A small servo tilts a toy quadcopter's nose camera from level to straight down, and this link joins the two cranks. With the camera's tilt axis as datum, the servo's axis lies 14.3 mm behind and 9.0 mm above; both cranks are 4 mm long, point straight down when the camera is level, and swing 90° rearward together. The cranks' outer faces are flush: the camera's carries a 2 mm pin standing 1.25 mm out, the servo's is 1.2 mm thick with a 1.3 mm hole, and a fixed wall stands 1.55 mm outside them at its top and, with its draft, 1.4 mm at its foot. The servo stalls at 7 mN m, the link must run dry, and 200,000 are needed a year.

Equal, parallel cranks call for a link as long as the distance between the axes: √(14.3² + 9.0²) = 16.9 mm. Camera and servo then turn by the same angle.

The worst pull comes with the camera straight down, when the crank stands only 32° from the link. Its lever is 4 × sin 32° = 2.1 mm, so a stalled servo pulls with 7 / 2.1 = 3.3 N. That pull acts 1.3 mm beside the middle of the 2.6 × 1.1 mm bar, which sees 3.3 × 1.3 / 0.52 = 8 MPa in bending and 1.2 MPa in tension.

One end has a 2.1 mm eye for the camera's pin. The other has its own 1.2 mm pin for the servo's hole. Bent over 0.75 mm, that pin sees 3.3 × 0.75 / 0.17 = 15 MPa, well within acetal's strength. Acetal also slides without grease.

The plate runs 0.15 mm off the cranks, which leaves 0.3 mm to the wall at its top and 0.15 mm at its foot. The wall keeps the link on its pins, so it needs no clips, and it moulds flat in a simple tool.

The model, in build123d:

```python
"""Tilt link. An eye for the camera's crank and a pin for the servo's horn.

The origin is the eye's middle, on the face toward the cranks; +x runs along the link to the pin, +z toward the cranks.
CAMERA_AT and SERVO_AT are the two axes' places in the craft, with +x to the tail and +z up.
"""

import math
from build123d import *

DRAFT = 1.0
CUT = Mode.SUBTRACT
CAMERA_AT = (-60.5, 0, 26.6)
CRANK_THICK = 1.2
CRANK_PIN = 2
HORN_PIN = 1.2
LINK_WIDTH = 2.6
LINK_THICK = 1.1
LINK_PLAY = 0.15
SERVO_AT = (-46.2, 0, 35.6)
LINK_LENGTH = math.dist(CAMERA_AT, SERVO_AT)


def lean(height, draft=DRAFT):
    return abs(height) * math.tan(math.radians(draft))


def cone(at, d, z0, z1, draft=DRAFT):
    plane = Plane((*at, z0), x_dir=(1, 0, 0), z_dir=(0, 0, z1 - z0))
    if not draft:
        return Solid.make_cylinder(d / 2, abs(z1 - z0), plane)
    return Solid.make_cone(d / 2, d / 2 - lean(z1 - z0, draft), abs(z1 - z0), plane)


with BuildPart() as link:
    with BuildSketch():
        Circle(CRANK_PIN / 2 + LINK_THICK)
        with Locations((LINK_LENGTH / 2, 0)):
            SlotCenterToCenter(LINK_LENGTH, LINK_WIDTH)
        Circle(CRANK_PIN / 2 + 0.05, mode=CUT)
    extrude(amount=-LINK_THICK)
    add(cone((LINK_LENGTH, 0), HORN_PIN, 0, CRANK_THICK + LINK_PLAY, 0))
    chamfer(link.edges().group_by(Axis.Z)[-1], 0.2)

result = link.part
```
